Four cable looms run down the rear of a wafer dryer, one of each kind from 1,530 and one from 1,414 mm above the floor, and need one carrier that holds them apart: two signal looms up to 13.5 mm thick on the left, both down to 275 mm, two mains looms up to 15.4 mm thick on the right, down to 365 and 450 mm, each tied at least every 125 mm. The carrier lies against the front of four frame tubes, with one M5 screw in each at 411, 912, 1,432 and 1,548 mm above the floor; from this screw line there is 45 mm of room to the left, up to the gas filters at 513 and 1,013 mm above the floor, and 49 mm to the right, up to the tabs of the mains inlets at the same heights. It bears the looms' weight and the tugs of service work in a cleanroom at 20 °C, and 150 are built a year.

Up to 520 mm lies between screws, and a flat strip would flap when someone pulls a plug. I therefore fold both sides of a 1.5 mm sheet forward into a channel 88 mm wide and 14 mm deep. Its plain section has a second moment of about 1,900 mm⁴, against 25 for the flat sheet. The channel passes the gas filters by only 1 mm and the inlets' tabs by 5 mm, so it can't be made wider.

It is laser-cut from 304 stainless steel, which needs no paint that could flake in a cleanroom, and is 1,303 mm long.

Cable ties pass through pairs of 3 × 6 mm slots in twelve rows, at most 125 mm apart. The 14 mm web between a pair lets a loom lie on plain sheet, away from the slots' edges. Lanes on the same side are 17 mm apart, one web and one slot, so neighbours share a slot. The inner signal and mains lanes are 22 mm apart.

Four 5.5 mm holes on the middle line take the screws.

The part in build123d (millimetres):

```python
"""Cable channel. x runs to the right from the screw line, y up from the floor, and z forward from the frame tubes' front."""

import math
from build123d import *

KNEE_Z = 440
TILT, BAY = 10, 508  # lean of the front, and the pitch of the chambers along it
SHELF_T = 12
DISPLAY_Z = (1610, 1494)
CLEAR = {3: 3.4, 4: 4.5, 5: 5.5, 6: 6.6, 8: 9}
TUBE = 25
AXIS_X, AXIS_UP = 5, 334
DECK_DROP = 284
TRAY_T = 21
STRAP_DROP = 40
BEZEL_H = 72
CASE_T = 1.5
TIE_SLOT, TIE_WEB, WIDE_WEB = (3, 6), 4, 14  # a cable tie passes two slots in a sheet, round the web between them; a wide web keeps a bundle off their edges
DUCT_W = 88
DUCT_H = 14
DUCT_T = 1.5
DUCT_Z = (255, 1558)
SIGNAL_LANES, POWER_LANES = (-11, -28), (28, 11)  # from the channel's middle: upper and lower chamber
TIE_OVER_DECK, TIE_UNDER_CASE, TIE_BOTTOM = (-35, 90, 215, 340), 80, (275, 365)  # heights of its rows of ties
SPINE_T = 2
MOTOR_LANES = (11, -11)
Y = Vector(0, 1, 0)
Z = Vector(0, 0, 1)
SLOPE = Pos(0, 0, KNEE_Z) * Rot(90 - TILT, 0, 0)
UNITS = [SLOPE * Pos(AXIS_X, AXIS_UP + up) for up in (BAY, 0)]  # upper, lower
DECKS = [Pos(unit.position - Z * DECK_DROP) for unit in UNITS]
DECK_Z = [deck.position.Z for deck in DECKS]
RAIL_Z = [z - TRAY_T - TUBE / 2 for z in DECK_Z]
STRAP_Z = [z - STRAP_DROP for z in RAIL_Z]
RACK_Z = [z - BEZEL_H / 2 - CASE_T for z in DISPLAY_Z]
ON_BASE = (Align.CENTER, Align.CENTER, Align.MIN)
CUT = Mode.SUBTRACT


def boss(points, along, diameter, length, mode=Mode.ADD):
    with Locations(*[Plane(Vector(p), z_dir=along) for p in points]):
        Cylinder(diameter / 2, length, align=ON_BASE, mode=mode)


def drill(points, along, diameter, depth):
    boss(points, along, diameter, depth, CUT)


def outline(points):
    """A face through corners (x, y) or (x, y, radius)."""
    face = Face(Wire.make_polygon([p[:2] for p in points]))
    for x, y, *radius in points:
        if radius:
            face = face.fillet_2d(radius[0], [face.vertices().sort_by_distance((x, y, 0))[0]])
    return face


def oblong(x, y, width, length, *radius):
    return outline([(x + sx * width / 2, y + sy * length / 2, *radius) for sx, sy in ((-1, -1), (1, -1), (1, 1), (-1, 1))])


def folded(points, thickness, radius=None):
    """The section of sheet bent along a middle line; the inside radius is one thickness unless it is given."""
    points = [Vector(p) for p in points]
    ways = [(b - a).normalized() for a, b in zip(points, points[1:])]
    sides = []
    for side in (1, -1):
        row = []
        for point, a, b in zip(points, [ways[0], *ways], [*ways, ways[-1]]):
            corner = point + Z.cross(a + b) * (side * thickness / 2 / (1 + a.dot(b)))
            turn = a.cross(b).Z * side
            row.append((corner.X, corner.Y) if abs(turn) < 1e-6 else (corner.X, corner.Y, (radius or thickness) + thickness * (turn < 0)))
        sides += row[::side]
    return outline(sides)


def prism(face, start, end, plane=Plane.XY, mode=Mode.ADD):
    """A sketch on a plane, extruded between two distances from it."""
    extrude(plane.offset(start) * face, abs(end - start), dir=plane.z_dir * math.copysign(1, end - start), mode=mode)


def lying(at, along, off):
    """A place on a face where wires lie: y runs along them, z points off the face."""
    return Location(Plane(Vector(at), x_dir=along.cross(off), z_dir=off))


def tie_slots(places, thickness, web=TIE_WEB):
    for place in places:
        for s in (-1, 1):
            prism(oblong(s * (web + TIE_SLOT[0]) / 2, 0, *TIE_SLOT, 1), 0, -thickness, Plane(place), CUT)


TIE_ROWS = sorted([*TIE_BOTTOM, *[round(z + over) for z in DECK_Z for over in TIE_OVER_DECK], *[z - TIE_UNDER_CASE for z in DISPLAY_Z]], reverse=True)
SIGNAL_TIES, POWER_TIES, MOTOR_TIES = ([{z: lying((x, z, t), Y, Z) for z in rows} for x, rows in zip(lanes, both)] for lanes, t, *both in (
    (SIGNAL_LANES, DUCT_T, TIE_ROWS, TIE_ROWS[1:]), (POWER_LANES, DUCT_T, TIE_ROWS[:-1], TIE_ROWS[1:-2]), (MOTOR_LANES, SPINE_T, TIE_ROWS[4:-2], TIE_ROWS[8:-2])))
RACK_BEARER_Z = [z - SHELF_T - TUBE / 2 for z in RACK_Z]
DUCT_SCREWS = [(0, z) for z in STRAP_Z + RACK_BEARER_Z]

x, back = (DUCT_W - DUCT_T) / 2, DUCT_T / 2
with BuildPart() as p:
    prism(folded([(-x, DUCT_H), (-x, back), (x, back), (x, DUCT_H)], DUCT_T), -DUCT_Z[0], -DUCT_Z[1], Plane.XZ)
    drill(DUCT_SCREWS, Z, CLEAR[5], DUCT_T)
    tie_slots([place for lane in SIGNAL_TIES + POWER_TIES for place in lane.values()], DUCT_T, WIDE_WEB)

result = p.part
```
